A rotary damper slows a satellite's solar wing as it swings open. It stands upright on the hinge axis, and this part holds its housing to the side panel.

Origin on the hinge axis at the housing's top face, in mm.
- Housing 36 across and 38 long, hanging down. Three M4 threads in its top, on a 26 circle. A 10 mm shaft rises from it.
- An arm on the shaft sweeps round from 12 upward.
- The panel's face is 34 from the axis. Its front edge is 5 behind the axis, with a solid bar in the first 15. Behind that, M5 inserts can go where you want them.
- The folded wing lies 36 off the panel and begins 40 behind the axis.
- The damper gives 5 N m at most, both ways.
- Vacuum, no loose particles. One a year.

One face must lie on the panel and the other square to the hinge axis, so this is a folded angle. It is laser-cut from 4 mm 5052-H32, which takes a 6 mm inner radius, and folded once.

The level leaf sits on top of the housing, with a 12 mm hole for the shaft and three holes for M4. At 4 thick it stays 8 under the sweeping arm. It reaches 22 beyond the axis.

The foot turns down, beside the housing. Its two M5 screws are 32 and 58 behind the axis, past the panel's edge bar and out from under the housing, where a key reaches them. With 5 N m prying about the foot's rear edge, the worse screw pulls about 130 N.

The rear corner of the level leaf is cut away on a slant. Where the folded wing begins, only 22 mm of reach is left, 14 short of the wing.

The part in build123d (millimetres):

```python
"""Damper bracket, drawn lying on its foot: z = 0 is the panel's face, x points up and y forward.

The brief's origin is at (-4, 23, 34) here. The foot runs toward -x and the level leaf rises at x = 0; one corner is cut away for the stowed wing.
"""

import math
from build123d import *

CLEAR = {3: 3.4, 4: 4.5, 5: 5.5, 6: 6.6, 8: 9, 12: 13.5, 16: 17.5}  # ISO 273 medium
BEND_RADIUS = 1.5  # of folded sheet, in thicknesses
HALF = 375
SKIN, CORE = 0.5, 20
PANEL = CORE + 2 * SKIN
HINGE_X = 430
FORK_OFF = HINGE_X - HALF - PANEL
DAMPER_CIRCLE = 26
DAMPER_SHAFT = 10
DAMPER_T, DAMPER_FOOT, DAMPER_W, DAMPER_RIM = 4, 40, 90, 22  # its bracket
UP = (0, 0, 1)
FROM_BASE = (Align.CENTER, Align.CENTER, Align.MIN)
CUT = Mode.SUBTRACT


def cos(a):
    return math.cos(math.radians(a))


def sin(a):
    return math.sin(math.radians(a))


def circle_of(d, count, start=0):
    return [(d / 2 * cos(start + k * 360 / count), d / 2 * sin(start + k * 360 / count)) for k in range(count)]


def at(origin, z=UP, x=None):
    """A place with its z, and if given its x, along these directions."""
    return Location(Plane(origin=origin, x_dir=x, z_dir=z))


def rod(d, z0, z1, mode=Mode.ADD):
    with Locations((0, 0, z0)):
        Cylinder(d / 2, z1 - z0, align=FROM_BASE, mode=mode)


def nearest(shapes, x, y):
    return min(shapes, key=lambda v: math.hypot(v.X - x, v.Y - y))


def fold_section(path, t):
    """Side view of a folded strip: path is its underside, and the inner radius goes with the thickness."""
    ways = [(Vector(*b) - Vector(*a)).normalized() for a, b in zip(path, path[1:])]
    normals = [Vector(-w.Y, w.X) for w in ways]
    mitres = [normals[0], *((a + b) / (1 + a.dot(b)) for a, b in zip(normals, normals[1:])), normals[-1]]
    upper = [(p[0] + t * m.X, p[1] + t * m.Y) for p, m in zip(path, mitres)]
    with BuildSketch(Plane.XZ) as sketch:
        Polygon(*path, *upper[::-1], align=None)
        for k in range(1, len(path) - 1):
            rises = ways[k - 1].cross(ways[k]).Z > 0
            fillet(nearest(sketch.vertices(), *path[k]), (BEND_RADIUS + rises) * t)
            fillet(nearest(sketch.vertices(), *upper[k]), (BEND_RADIUS + (not rises)) * t)
    return sketch.sketch


DAMPER_HOLES, DAMPER_OFF = circle_of(DAMPER_CIRCLE, 3, 90), DAMPER_W / 2 - DAMPER_RIM
DAMPER_FOOT_HOLES = [(12 - DAMPER_FOOT, y) for y in (-9, -35)]
DAMPER_PATH = [(-DAMPER_FOOT, 0), (0, 0), (0, FORK_OFF + DAMPER_RIM)]
DAMPER_BRACKET = at((-FORK_OFF, DAMPER_OFF, DAMPER_T), (1, 0, 0), UP)

reach, w = DAMPER_PATH[-1][1], DAMPER_W / 2
with BuildPart() as bracket:
    extrude(fold_section(DAMPER_PATH, DAMPER_T), amount=w, both=True)
    with BuildSketch(Plane.YZ) as outline:
        Polygon((-w, -1), (w, -1), (w, reach), (DAMPER_OFF - 10, reach), (-w / 2, 4 * DAMPER_T), (-w, 4 * DAMPER_T), align=None)
        fillet(outline.vertices().group_by(Axis.Y)[-1], 15)
    extrude(amount=DAMPER_FOOT, both=True, mode=Mode.INTERSECT)
    with Locations(*DAMPER_FOOT_HOLES):
        rod(CLEAR[5], 0, DAMPER_T, CUT)
    with Locations(DAMPER_BRACKET.inverse()):
        rod(DAMPER_SHAFT + 2, 0, DAMPER_T, CUT)
        with Locations(*DAMPER_HOLES):
            rod(CLEAR[4], 0, DAMPER_T, CUT)

result = bracket.part
```
